Here the lower half of a valve's gearbox is wanted, greased inside and rained on outside, 4,000 a year. Measured from the stem axis at the worm's level, it sits on a valve flange 30 mm below, held by four M8 bolts on a 70 mm circle. A gear of 57.5 mm outer radius turns in it on a 29.94 mm journal, 10 to 20 mm below, with a shoulder on top. The worm, 45 mm across, lies 75 mm behind the stem between thrust faces 17.1 mm left and 27.1 mm right; bushes with 14 mm seats are pressed in beyond them. The left one, the long bush, leads the handwheel's shaft out through the seam and is 15.8 mm across from 31 to 64 mm left. Two M8 stop screws meet the gear 36 mm to either side, 5 mm up. In front come a switch bracket on two M4 screws, 52 mm apart, an M4 earth screw, 30 mm from the stem axis and seated 17 mm down, and an M20 cable entry. The drive must work with the cover off. Worm thrust reaches 4.2 kN either way, a stop 6.4 kN.

Since the drive must run uncovered, both worm bushes sit in lugs that belong to this half and rise 13 mm above the seam. One reamer cuts both 14 mm seats in line.

Ductile iron, sand cast, gives lugs, posts and ribs in one piece with 5.5 mm walls. Everything opens toward the seam, with 2 degrees of draft, and powder coat keeps rust off.

The stop posts are 18 mm wide and 15 mm thick at the root. A stop's 6.4 kN acts 17 mm above it: 109 N·m / 675 mm³ = 161 MPa, half the iron's yield. Ribs on the floor give the flange bolts 12 mm of thread without opening the grease space.

The gear runs in a 30 mm bore with an O-ring groove. A channel 5 mm wide and 1.6 mm deep in the seam takes the gasket, with a pocket each side of the shaft to hold its ends. Four ears outside it take the cover's screws.

CAD program (CadQuery, mm):

```python
"""Housing."""

from math import cos, hypot, radians, sqrt, tan
import cadquery as cq

DRAFT = 2
BOLT_CIRCLE = 70
BOLT_HOLE = 9
BOLT_XY = BOLT_CIRCLE / 2 * cos(radians(45))
RING_GROOVE_W = 2.8
MODULE = 2.5
TEETH = 44
WORM_D = 40
GEAR_R = MODULE * TEETH / 2
WORM_Y, WORM_RISE = GEAR_R + WORM_D / 2, 30
WORM_FROM = -15.5
WORM_TO = 24
JOURNAL_D = 30
GEAR_SEAT = -10
WALL, ROOM_DEPTH, BOX_END_WALL = 5.5, 24.5, 6.5
CHANNEL_DEPTH = 1.6
CHANNEL_W = 5
CHANNEL = [(-39, 20), (54, 20), (54, 90), (38, 106), (-22, 106), (-39, 90)]  # its way from the drum round the worm
TAB_L = 9
TAB_BACK = 13.5
POCKET_W = 4
POCKETS = [(CHANNEL[0][0], WORM_Y + side * (TAB_BACK - POCKET_W / 2)) for side in (-1, 1)]
DRUM_R, DRUM_FRONT, DRUM_CORNER, DRUM_STEP = 67, 57, 16, 3
BOX_FROM, BOX_TO, BOX_BACK = -22, 32, 106
EAR_R = 9.5
HOUSING_LIP = 9
LIP_BEND = 18
SPOT_D = 15.5
SPOT_DEPTH = 0.5
EARS = [(-64, -54), (64, -54), (54, 102), (-38, 102)]
BOSS_D, BOSS_FROM, BOSS_TO = 29, -68, 50
SEAT_BORE = 16
THRUST_T = 3
WASHER_T = 1.5
END_PLAY = 0.1
THRUST_FROM, THRUST_TO = WORM_FROM - WASHER_T - END_PLAY, WORM_TO + THRUST_T + END_PLAY
THRUST_W, THRUST_DEPTH, THRUST_CORNER = 38, 13, 6.5
LUG_FROM, LUG_TO, LUG_R, LUG_W, LUG_BORE, LUG_BORE_END, REAMER_ROOM = -31, 45, 13, 24, 14, 40, 1
JOURNAL_RING, JOURNAL_GROOVE_D = -16, 33.2  # for an O-ring 30 x 2 round the gear's journal
BEARING_BOSS_D = 39
RIB_HUB_D = 46
RIB_W = 18
RIB_TOP = -12
BOLT_TAPPED, BOLT_DRILLED = 12, 14.5
STOP_X, STOP_Z, POST_FROM, POST_TO, POST_W, POST_FACE, POST_TOP = 36, 5, 17, 29, 18, -4, 14  # stop screws under the cover
GLAND_Y = -64
GLAND_Z = -13.5
GLAND_PAD_W = 35
GLAND_THREAD = 20
BRACKET_SCREWS = [(-26, -40), (26, -40)]
PAD_D = 14
EARTH_Y, EARTH_Z, EARTH_W, M4_TAPPED, M4_DRILLED = -30, -17, 10, 8.5, 10


def tapped(d, pitch, depth, drill_depth, point=140):
    """A tapped blind hole from z = 0 downward, with the drill's point."""
    drill_r = (d - pitch) / 2
    return (
        cq.Workplane("XZ")
        .polyline([
            (0, 0), (d / 2, 0), (d / 2, -depth), (drill_r, -depth), (drill_r, -drill_depth),
            (0, -drill_depth - drill_r / tan(radians(point / 2))),
        ])
        .close()
        .revolve(360, (0, 0, 0), (0, 1, 0))
    )


def rounded(width, height, r, x, y):
    """A rectangle with rounded corners and its middle at (x, y)."""
    return cq.Sketch().push([(x, y)]).rect(width, height).reset().vertices().fillet(r).reset()


def lip_outline():
    """The bolting lip that both halves share."""
    points = [*EARS[:2], (EARS[1][0], LIP_BEND), *EARS[2:], (EARS[0][0], LIP_BEND), EARS[0]]
    bends = cq.selectors.BoxSelector((-99, 0, -1), (99, 2 * LIP_BEND, 1))
    line = cq.Sketch().polygon(points).vertices(bends).fillet(DRUM_R).reset().wires().val()
    return cq.Sketch().face(line.offset2D(EAR_R)[0])


def drum_outline(inset=0):
    r, front = DRUM_R - inset, inset - DRUM_FRONT
    # the middle of the corner's arc, and where that arc runs into the drum's
    reach = DRUM_R - DRUM_CORNER
    corner_y = DRUM_CORNER - DRUM_FRONT
    corner_x = sqrt(reach**2 - corner_y**2)
    x, y = corner_x * r / reach, corner_y * r / reach
    drum = (
        cq.Workplane("XY")
        .moveTo(-corner_x, front)
        .lineTo(corner_x, front)
        .tangentArcPoint((x, y), relative=False)
        .threePointArc((0, r), (-x, y))
        .tangentArcPoint((-corner_x, front), relative=False)
        .close()
    )
    return cq.Sketch().face(drum.val())


def box_outline(inset=0, end=0):
    """The worm's box, which reaches into the drum."""
    front, back = DRUM_R / 2, BOX_BACK - inset
    return rounded(BOX_TO - BOX_FROM - 2 * end, back - front, 4.5, (BOX_FROM + BOX_TO) / 2, (front + back) / 2)


def room_outline():
    joints = cq.selectors.BoxSelector((-99, DRUM_R / 2 + 5, -1), (99, DRUM_R - 1, 1))
    return drum_outline(WALL).face(box_outline(WALL, BOX_END_WALL)).clean().vertices(joints).fillet(3).reset()


def channel_line():
    """The middle of the gasket's channel, which passes inside the ears."""
    return (
        cq.Workplane("XY")
        .placeSketch(drum_outline())
        .extrude(-1)
        .union(cq.Workplane("XY").polyline(CHANNEL).close().extrude(-1))
        .edges("|Z")
        .filter(lambda e: e.Center().y > CHANNEL[0][1] + 0.01)
        .fillet(6)
        .faces(">Z")
        .wires()
        .val()
    )


def channel_band(width):
    line = channel_line()
    edges = [line.offset2D(width / 2)[0], line.offset2D(-width / 2)[0]]
    return cq.Workplane("XY").newObject(edges).toPending()


def rib_outline():
    """The ribs take the flange bolts; the front ones fill the corners."""
    hub_r, middle = RIB_HUB_D / 2, BOLT_XY - RIB_W / 2 - 2 + DRUM_R / 2
    # the hub's seam lies under a rib
    ribs = cq.Workplane("XY").circle(hub_r).extrude(-1).rotate((0, 0, 0), (0, 0, 1), 45)
    for side in (-1, 1):
        ribs = ribs.union(
            cq.Workplane("XY")
            .center(side * BOLT_XY / 2, BOLT_XY / 2)
            .slot2D(BOLT_CIRCLE / 2 + RIB_W, RIB_W, side * 45)
            .extrude(-1)
        )
        ribs = ribs.union(
            cq.Workplane("XY").center(side * middle, -middle).rect(DRUM_R, DRUM_R).extrude(-1)
        )
    ribs = (
        ribs.edges("|Z")
        .filter(lambda e: abs(hypot(e.Center().x, e.Center().y) - hub_r) < 0.01)
        .fillet(4)
        .intersect(cq.Workplane("XY").placeSketch(drum_outline(WALL / 2)).extrude(-1))
    )
    return cq.Sketch().face(ribs.faces(">Z").wires().val())


def drafted(outline, start, end, edge=0):
    """An outline drawn from z = start to z = end with draft, its far edge rounded."""
    solid = cq.Workplane("XY", origin=(0, 0, start)).placeSketch(outline).extrude(end - start, taper=DRAFT)
    return solid.faces(">Z" if end > start else "<Z").edges().fillet(edge) if edge else solid


def blended(body, added, r):
    """The body with a solid added, and the edges along which the two meet rounded."""
    skins = [cq.Compound.makeCompound(part.faces().vals()) for part in (body, added)]

    def on_both(edge):
        middle = cq.Vertex.makeVertex(*edge.positionAt(0.5).toTuple())
        return all(middle.distance(skin) < 0.001 for skin in skins)

    return body.union(added).edges().filter(on_both).fillet(r)


def shell():
    """Drum, worm's box, foot, lip and shaft boss, hollowed out, as cast."""
    under = -HOUSING_LIP - SPOT_DEPTH
    half = (
        drafted(drum_outline(), 0, DRUM_STEP - WORM_RISE, 3)
        .union(drafted(box_outline(), 0, -WORM_RISE))
        .union(drafted(drum_outline(WALL - 1), 0, -WORM_RISE))
        .union(drafted(lip_outline(), 0, under, 1.5))
    )
    lip_face = half.faces("|Z").filter(lambda f: abs(f.Center().z - under) < 0.01).val()
    half = half.newObject(lip_face.innerWires()[0].Edges()).fillet(2.5)

    boss = (
        cq.Sketch()
        .polygon([
            (BOSS_FROM - 0.5, 0), (BOSS_TO + 0.5, 0), (BOSS_TO, BOSS_D / 2), (BOSS_FROM, BOSS_D / 2),
            (BOSS_FROM - 0.5, 0),
        ])
        .vertices(">Y")
        .fillet(2)
        .reset()
    )
    half = half.union(
        cq.Workplane("XY", origin=(0, WORM_Y, 0)).placeSketch(boss).revolve(180, (0, 0, 0), (-1, 0, 0))
    )
    return half.cut(drafted(room_outline(), 0, -ROOM_DEPTH, 3))


def housing_casting():
    floor = -ROOM_DEPTH - 1
    pad_depth = -GLAND_Y - DRUM_FRONT + WALL
    pad = rounded(GLAND_PAD_W, pad_depth, 2, 0, GLAND_Y - 1 + pad_depth / 2)
    post = rounded(POST_W, POST_TO - POST_FROM + 3, 3, STOP_X, -(POST_FROM + POST_TO) / 2 - 1)

    housing = shell().union(drafted(pad, 0, 2 - WORM_RISE))
    for a, b in ((LUG_FROM - 1.5, THRUST_FROM + 2), (THRUST_TO - 2, LUG_TO + 1.5)):
        housing = housing.union(
            cq.Workplane("XY", origin=(0, WORM_Y, 0))
            .polyline([(a - 0.4, 0), (b + 0.4, 0), (b, LUG_R), (a, LUG_R)])
            .close()
            .revolve(180, (0, 0, 0), (1, 0, 0))
        )

    housing = blended(housing, drafted(rib_outline(), floor, RIB_TOP), 2)

    posts = drafted(post, RIB_TOP - 1, POST_TOP, 2).mirror("YZ", union=True)
    housing = blended(housing, posts, 2)

    seats = cq.Sketch().circle(BEARING_BOSS_D / 2).push(BRACKET_SCREWS).circle(PAD_D / 2).reset()
    earth = cq.Sketch().push([(0, EARTH_Y / 2)]).slot(-EARTH_Y, EARTH_W, 90).reset()
    return housing.union(drafted(seats, RIB_TOP - 1, GEAR_SEAT)).union(drafted(earth, floor, EARTH_Z + 1.5))


housing = housing_casting()

# the lugs' sides and the pocket between the thrust faces
housing = housing.cut(
    cq.Workplane("XY", origin=((LUG_FROM + LUG_TO) / 2, WORM_Y, 0))
    .rect(LUG_TO - LUG_FROM + 8, LUG_W + 8)
    .rect(LUG_TO - LUG_FROM, LUG_W)
    .extrude(LUG_R)
)
thrust = rounded(THRUST_TO - THRUST_FROM, THRUST_W, THRUST_CORNER, (THRUST_FROM + THRUST_TO) / 2, WORM_Y)
housing = housing.cut(cq.Workplane("XY").placeSketch(thrust).extrude(THRUST_DEPTH, both=True))

# the gasket's channel, with pockets for its tabs
housing = housing.cut(channel_band(CHANNEL_W).extrude(-CHANNEL_DEPTH))
housing = housing.cut(
    cq.Workplane("XY").pushPoints(POCKETS).slot2D(TAB_L + POCKET_W, POCKET_W).extrude(-CHANNEL_DEPTH)
)

# the half seat round the long bush, and the holes and spot faces in the ears
housing = housing.cut(
    cq.Workplane("YZ", origin=(LUG_FROM, WORM_Y, 0)).circle(SEAT_BORE / 2).extrude(BOSS_FROM - LUG_FROM - 1)
)
housing = housing.cut(cq.Workplane("XY").pushPoints(EARS).circle(BOLT_HOLE / 2).extrude(-HOUSING_LIP - 3))
housing = housing.cut(
    cq.Workplane("XY", origin=(0, 0, -HOUSING_LIP)).pushPoints(EARS).circle(SPOT_D / 2).extrude(-3)
)

# the bore through the lugs
housing = housing.cut(
    cq.Workplane("YZ", origin=(LUG_BORE_END, WORM_Y, 0)).circle(LUG_BORE / 2).extrude(LUG_FROM - LUG_BORE_END - 1)
)
housing = housing.cut(
    cq.Workplane("YZ", origin=(LUG_BORE_END, WORM_Y, 0)).circle(LUG_BORE / 2 - 0.15).extrude(REAMER_ROOM)
)

# the gear's journal
housing = housing.cut(cq.Workplane("XY").circle(JOURNAL_D / 2).extrude(1.5 * WORM_RISE, both=True))
housing = housing.cut(
    cq.Workplane("XY", origin=(0, 0, JOURNAL_RING)).circle(JOURNAL_GROOVE_D / 2).extrude(RING_GROOVE_W / 2, both=True)
)

# tapped holes
bolt = tapped(8, 1.2, BOLT_TAPPED, BOLT_DRILLED).rotate((0, 0, 0), (1, 0, 0), 180)
for x in (-BOLT_XY, BOLT_XY):
    for y in (-BOLT_XY, BOLT_XY):
        housing = housing.cut(bolt.translate((x, y, -WORM_RISE)))
screw = tapped(4, 0.7, M4_TAPPED, M4_DRILLED)
for place in [*[(x, y, GEAR_SEAT) for x, y in BRACKET_SCREWS], (0, EARTH_Y, EARTH_Z)]:
    housing = housing.cut(screw.translate(place))

# the cable gland
housing = housing.cut(
    cq.Workplane("XZ", origin=(0, GLAND_Y, 0)).rect(2 * GLAND_PAD_W, 3 * WORM_RISE).extrude(5)
)
housing = housing.cut(
    cq.Workplane("XZ", origin=(0, GLAND_Y, GLAND_Z)).circle(GLAND_THREAD / 2).extrude(-16)
)

# the stop screws
housing = housing.cut(
    cq.Workplane("XZ", origin=(0, -POST_TO, 0))
    .pushPoints([(-STOP_X, STOP_Z), (STOP_X, STOP_Z)])
    .circle(4)
    .extrude(-POST_TO)
)
housing = housing.cut(
    cq.Workplane("XZ", origin=(0, -POST_TO, 0))
    .pushPoints([(-STOP_X, POST_FACE + POST_TOP), (STOP_X, POST_FACE + POST_TOP)])
    .rect(POST_W, 2 * POST_TOP)
    .extrude(3)
)

# the earth screw's seat
housing = housing.cut(
    cq.Workplane("XY", origin=(0, EARTH_Y - 3, EARTH_Z)).slot2D(6 + EARTH_W, EARTH_W, 90).extrude(3)
)

result = housing
```
